Please design the lower deck of a 7-inch quadcopter frame. Take the centre as datum, x sideways and y rearward. Four arm roots lie under the deck and meet at the centre. Each is clamped by M3 screws from below at ±21, ±10 and ±15.25, ±25, and pilots undo these often. The second set runs on into pillars above; more pillars stand at x ±15.25, y -71 and 62.

Circuit boards mount on M3 at 30.5 and 20 mm square about the centre, and a transmitter at 20 mm square about y 43. The 30.5 mm pattern needs threads in the deck. Two upright camera plates have tabs 6 mm long and 1.5 thick at x ±15, y -53.5.

Motors at ±115.7, ±95.4 each pull up with 20 N and swing 178 mm propellers; stay 8 mm clear of those. Outdoor use with crashes, 3,000 a year, no fibre laminates.

The arms set the thickness. Two on one side bend the deck with 2 x 20 x 100 = 4,000 N mm. Across 55 mm of plate less four holes, 2.5 mm of 7075-T6 sees about 96 MPa on average, a fifth of its yield.

The body is a strip 36.5 mm wide. Wings widen it to about 50 mm over the arm roots, so that the plate bears on each arm outboard of its screws. That leaves 1.8 mm of metal outside the outer holes.

Tapped directly, 2.5 mm gives five turns of thread, too few for screws that are undone often. The arm positions at ±21, ±10 and the 30.5 mm board positions therefore get 4.25 mm holes for steel press nuts, with one more at the centre. All other holes are 3.2 mm.

It is drilled and routed from sheet. Tab slots are 6.2 x 1.7 mm, which leaves 0.2 mm for thick sheet and anodising, and end in dog bones because a cutter leaves no square corner. Two windows save about 2 g.

The part in FreeCAD (millimetres):

```python
"""Main plate. The lower deck. Its wings lie on the arm roots and carry the nuts that clamp them."""

import math

import FreeCAD as App
import Part
from FreeCAD import Vector

MAIN_T = 2.5
CAMERA_T = 1.5
M3_CLEAR = 3.2
NUT_HOLE_D = 4.25
STANDOFF_X = 15.25
NOSE_Y, MIDDLE_Y, TAIL_Y = -71, 25, 62
STACK_PITCH = 30.5  # the standard 30.5 x 30.5 M3 flight controller pattern
MINI_PITCH = 20  # the standard 20 x 20 pattern, in the middle bay and for the video transmitter
TRANSMITTER_Y = 43
ARM_NUT = (21, 10)
BODY_HALF = 18.25
BODY_NOSE_Y, BODY_TAIL_Y = -74.5, 65
NOSE_R, TAIL_R, BLEND_R = 4, 3, 2
CHIN_MOUTH, CHIN_FLOOR, CHIN_DEPTH = 14, 10, 1.8
WING_FROM_Y = 27.5
WING_TIP, WING_R = (26, 8), 4.5
WAIST_X, WAIST_R = 18.3, 2.5
NOSE_WINDOW, NOSE_WINDOW_Y = 14, -48
TAIL_WINDOW = 12
WINDOW_R = 1.6
CAMERA_ROOM = 28.5
CAMERA_X = (CAMERA_ROOM + CAMERA_T) / 2
CAMERA_Y = -53.5
TAB_L = 6
TAB_PLAY = 0.2  # in all, along the slot and across it, with room for thick sheet and the anodising
TAB_SLOT_L, TAB_SLOT_W = TAB_L + TAB_PLAY, CAMERA_T + TAB_PLAY
DOG_BONE_L, DOG_BONE_W = 2.8, 1.6  # the cutter runs across each end of a slot, and leaves that end flat for the tab


def both_sides(x, *ys):
    return [(side * x, y) for y in ys for side in (1, -1)]


def square(pitch, y=0):
    return both_sides(pitch / 2, y - pitch / 2, y + pitch / 2)


def symmetric(corners):
    """All corners (x, y, radius) of an outline, from those on one side of the centre line."""
    return [*corners, *[(-x, y, r) for x, y, r in reversed(corners)]]


def round_corner(before, corner, after, radius):
    """Start, middle and end of the arc that rounds a corner between its two neighbours."""
    u = (before - corner).normalize()
    v = (after - corner).normalize()
    half_angle = u.getAngle(v) / 2
    tangent = radius / math.tan(half_angle)
    to_middle = radius / math.sin(half_angle) - radius
    return corner + u * tangent, corner + (u + v).normalize() * to_middle, corner + v * tangent


def rounded_outline(corners):
    points = [Vector(x, y, 0) for x, y, _ in corners]
    count = len(points)
    arcs = [round_corner(points[i - 1], points[i], points[(i + 1) % count], corners[i][2])
            for i in range(count)]
    edges = []
    for i, (start, middle, end) in enumerate(arcs):
        edges.append(Part.LineSegment(arcs[i - 1][2], start).toShape())
        edges.append(Part.Arc(start, middle, end).toShape())
    return Part.Face(Part.Wire(edges))


def window(size, y):
    half = size / 2
    outline = rounded_outline(symmetric([(half, y - half, WINDOW_R), (half, y + half, WINDOW_R)]))
    return outline.extrude(Vector(0, 0, MAIN_T))


def dog_bone(x, y):
    r = DOG_BONE_W / 2
    s = DOG_BONE_L / 2 - r
    wire = Part.Wire([
        Part.LineSegment(Vector(x - s, y - r, 0), Vector(x + s, y - r, 0)).toShape(),
        Part.Arc(Vector(x + s, y - r, 0), Vector(x + s + r, y, 0), Vector(x + s, y + r, 0)).toShape(),
        Part.LineSegment(Vector(x + s, y + r, 0), Vector(x - s, y + r, 0)).toShape(),
        Part.Arc(Vector(x - s, y + r, 0), Vector(x - s - r, y, 0), Vector(x - s, y - r, 0)).toShape(),
    ])
    return Part.Face(wire).extrude(Vector(0, 0, MAIN_T))


def tab_slots(places):
    """Close slots for the camera plates' tabs, along Y, with a dog bone at each end."""
    length = TAB_SLOT_L - DOG_BONE_W
    slots = []
    for x, y in places:
        middle = Part.makeBox(TAB_SLOT_W, length, MAIN_T, Vector(x - TAB_SLOT_W / 2, y - length / 2, 0))
        ends = [dog_bone(x, y - length / 2), dog_bone(x, y + length / 2)]
        slots.append(middle.multiFuse(ends).removeSplitter())
    return slots


def holes(places, diameter):
    return [Part.makeCylinder(diameter / 2, MAIN_T, Vector(x, y, 0)) for x, y in places]


END_STANDOFFS = both_sides(STANDOFF_X, NOSE_Y, TAIL_Y)
MIDDLE_STANDOFFS = both_sides(STANDOFF_X, -MIDDLE_Y, MIDDLE_Y)
STANDOFFS = END_STANDOFFS + MIDDLE_STANDOFFS
ARM_NUTS = both_sides(ARM_NUT[0], -ARM_NUT[1], ARM_NUT[1])
PRESS_NUTS = [*ARM_NUTS, *square(STACK_PITCH), (0, 0)]

wing_x, wing_y = WING_TIP
side = [(CHIN_FLOOR / 2, BODY_NOSE_Y + CHIN_DEPTH, BLEND_R), (CHIN_MOUTH / 2, BODY_NOSE_Y, BLEND_R),
        (BODY_HALF, BODY_NOSE_Y, NOSE_R), (BODY_HALF, -WING_FROM_Y, BLEND_R), (wing_x, -wing_y, WING_R),
        (WAIST_X, 0, WAIST_R), (wing_x, wing_y, WING_R), (BODY_HALF, WING_FROM_Y, BLEND_R),
        (BODY_HALF, BODY_TAIL_Y, TAIL_R)]
plate = rounded_outline(symmetric(side)).extrude(Vector(0, 0, MAIN_T))
plate = plate.cut([window(NOSE_WINDOW, NOSE_WINDOW_Y), window(TAIL_WINDOW, TRANSMITTER_Y)])
plate = plate.cut(tab_slots(both_sides(CAMERA_X, CAMERA_Y)))
plate = plate.cut(holes(STANDOFFS + square(MINI_PITCH) + square(MINI_PITCH, TRANSMITTER_Y), M3_CLEAR))
plate = plate.cut(holes(PRESS_NUTS, NUT_HOLE_D))

result = plate.removeSplitter()
Part.show(result)
```
